- Closes the belt side of a welding robot's aluminium forearm.
- Datum: the point on the forearm's long axis that lies 640 behind the wrist's bend axis; x along it, z up, mm. Depth is counted outward from the forearm's rim.
- Rim: flat, from x 206 to 684; z −72 to 80 at the elbow end, narrowing to a radius of 44 round x 640.
- M4 threads in the rim at (212, −65), (305, −67), (390, −52), (555, −39.5), (679, 0), (555, 44.3), (390, 63), (305, 74), (212, 70).
- Moving motor leads stand up to 7.5 beyond the rim near x 615.
- Clamps in the fixture leave 20 beyond the rim.
- Knocks, spatter, grinding dust. The forearm warms by 30 K.
- Removed for belt changes. 400 a year.

The end screws are 467 mm apart. A plastic cover would grow about 0.66 mm more than the forearm over 30 K, while 4.5 mm holes give an M4 screw only 0.25 each way. Aluminium grows with the forearm and stands knocks and spatter. A sand casting in A356 needs only a simple pattern, which suits 400 a year.

The cover is a shallow dish, 15 mm deep, so 5 mm remain to the clamps. Its roof is 4 mm thick, leaving 11 mm inside: 3.5 more than the leads need.

The edge is a solid band about 13 mm wide, milled flat to keep dust out. The nine screws sit in round scallops, with 5 mm of metal under their heads. With a 10 mm band, the wall between scallop and hollow would be only 1.1 to 1.7 mm thick at seven of them. A sand casting can't be trusted to hold that, and a hole there would let dust in to the belt. The 13 mm band leaves at least 4 mm, and the hollow still clears the leads.

The flanks slope by 14°, so the pattern draws easily and a clamp slides off instead of catching. The dish is cast hollow side up and needs no core.

The model, in CadQuery:

```python
"""Forearm cover. The origin is the datum on the forearm's long axis; the rim lies at y = -95, and outward is toward -y."""

import math
import cadquery as cq

FOREARM = 640
BEND = (FOREARM, 0)


def polar(centre, radius, angle):
    return (centre[0] + radius * math.cos(math.radians(angle)), centre[1] + radius * math.sin(math.radians(angle)))


BAY_RIM = -95
TIP_R = 45


def corners(points, inset=0):
    """For each corner of an outline that is drawn in by inset: where its arc starts, its middle and its end."""
    found = []
    for before, here, after in zip(points[-1:] + points[:-1], points, points[1:] + points[:1]):
        p = complex(*here[:2])
        a, b = p - complex(*before[:2]), complex(*after[:2]) - p
        a, b = a / abs(a), b / abs(b)
        turn = math.atan2((b / a).imag, (b / a).real)
        inward = 1j * (a + b) / abs(a + b)
        p += inward * inset / math.cos(turn / 2)
        r = math.copysign(max(here[2] - inset * math.copysign(1, turn), 0.5), turn)
        reach = r * math.tan(turn / 2)
        arc = (p - a * reach, p + inward * r * (1 / math.cos(turn / 2) - 1), p + b * reach)
        found.append([(q.real, q.imag) for q in arc])
    return found


def outline(points, y, inset=0):
    arcs = corners(points, inset)
    wire = cq.Workplane("XZ", origin=(0, y, 0)).moveTo(*arcs[0][0])
    for (start, middle, end), following in zip(arcs, arcs[1:] + arcs[:1]):
        wire = wire.threePointArc(middle, end)
        if math.dist(end, following[0]) > 1e-6:
            wire = wire.lineTo(*following[0])
    return wire.close().val()


def about(centre, r, a, b):
    """The corners that lead from corner a round a circle to corner b."""
    first, last = (math.degrees(math.atan2(p[1] - centre[1], p[0] - centre[0]) + side * math.acos(r / math.dist(p[:2], centre)))
                   for p, side in ((a, 1), (b, -1)))
    quarter = (last - first) % 360 / 4
    return [a, *((*polar(centre, r / math.cos(math.radians(quarter)), first + k * quarter), r) for k in (1, 3)), b]


def pad(points, a, b, draft):
    """An outline at level a, extruded to b with draft."""
    inset = abs(b - a) * math.tan(math.radians(draft))
    solid = cq.Solid.makeLoft([outline(points, a), outline(points, b, inset)], True)
    return cq.Workplane(obj=solid).clean()


CLEAR = 4.5
SCALLOP = 10
SIDE = [(206, -71, 8), (310, -72, 200), *about(BEND, TIP_R - 1, (455, -45, 300), (470, 54, 300)), (320, 80, 300), (206, 76, 8)]
SIDE_SCREWS = [(212, -65), (305, -67), (390, -52), (555, -39.5), (679, 0), (555, 44.3), (390, 63), (305, 74), (212, 70)]
CROWN = -110

cover = pad(SIDE, BAY_RIM - 1, CROWN, 14).faces("<Y").edges().fillet(4)
cover = cover.union(pad(SIDE, BAY_RIM - 1, BAY_RIM, 3))

# The hollow leaves a wall of at least 4 behind the screw scallops
hollow = cq.Solid.makeLoft([outline(SIDE, BAY_RIM + 3, 13), outline(SIDE, CROWN + 4, 15)], True)
cover = cover.cut(cq.Workplane(obj=hollow))


def cylinder(d, low, high):
    plane = cq.Plane(origin=(0, low, 0), xDir=(-0.6, 0, -0.8), normal=(0, 1, 0))
    return cq.Workplane(plane).circle(d / 2).extrude(high - low)


screw_hole = cylinder(CLEAR, BAY_RIM - 9, BAY_RIM + 0.5)
screw_scallop = cylinder(SCALLOP, CROWN - 0.5, BAY_RIM - 5)
for x, z in SIDE_SCREWS:
    cover = cover.cut(screw_hole.translate((x, 0, z)), clean=False)
    cover = cover.cut(screw_scallop.translate((x, 0, z)), clean=False)

result = cover
```
